Please design the top rail that runs along each long side of a glovebox stand. We need 120 a year.

Measure from the rail's middle. Posts 40 mm square meet its underside at 850 either way. Cross rails, also 40 square, butt against its inner side at the same places, flush at top and bottom. Brackets 60 long are welded to the inner side at 580 either way.

The chamber lies on top. It is stiff enough to bridge the span itself, and brings up to 2.1 kN down over one post. Before it is on, a fitter may put 1 kN on the middle of the rail. The chamber's end flanges hang 30 below its underside and leave 1780 between them for the rail. Indoor laboratory, wiped down often.

Posts and cross rails are 40 square, so the rail is the same section: every joint is then a plain butt weld with flush faces. I take S235 square tube, 40 x 40 x 2, sawn square and powder-coated after the stand is welded.

The length is 1740. That puts the posts' outer faces level with the rail's ends and leaves 20 to the flange on each side.

The fitter's weight is the bending case. Taken as simply supported over 1700, 1 kN gives 425 N m. The tube's section modulus is 3540 mm³, so the stress is 120 MPa, about half the yield. The chamber's own load goes straight down into the posts.

There are no holes. The ends stay open until they are plugged, so the tube needs no vent for welding.

CAD program (CadQuery, mm):

```python
"""Long rail."""

import cadquery as cq

STAND_L = 1740
TUBE, TUBE_WALL = 40, 2

length = STAND_L
height = TUBE

outer = cq.Workplane("XY").box(TUBE, height, length).edges("|Z").fillet(1.5 * TUBE_WALL)
bore = (
    cq.Workplane("XY")
    .box(TUBE - 2 * TUBE_WALL, height - 2 * TUBE_WALL, length)
    .edges("|Z")
    .fillet(0.5 * TUBE_WALL)
)

result = outer.cut(bore)
```
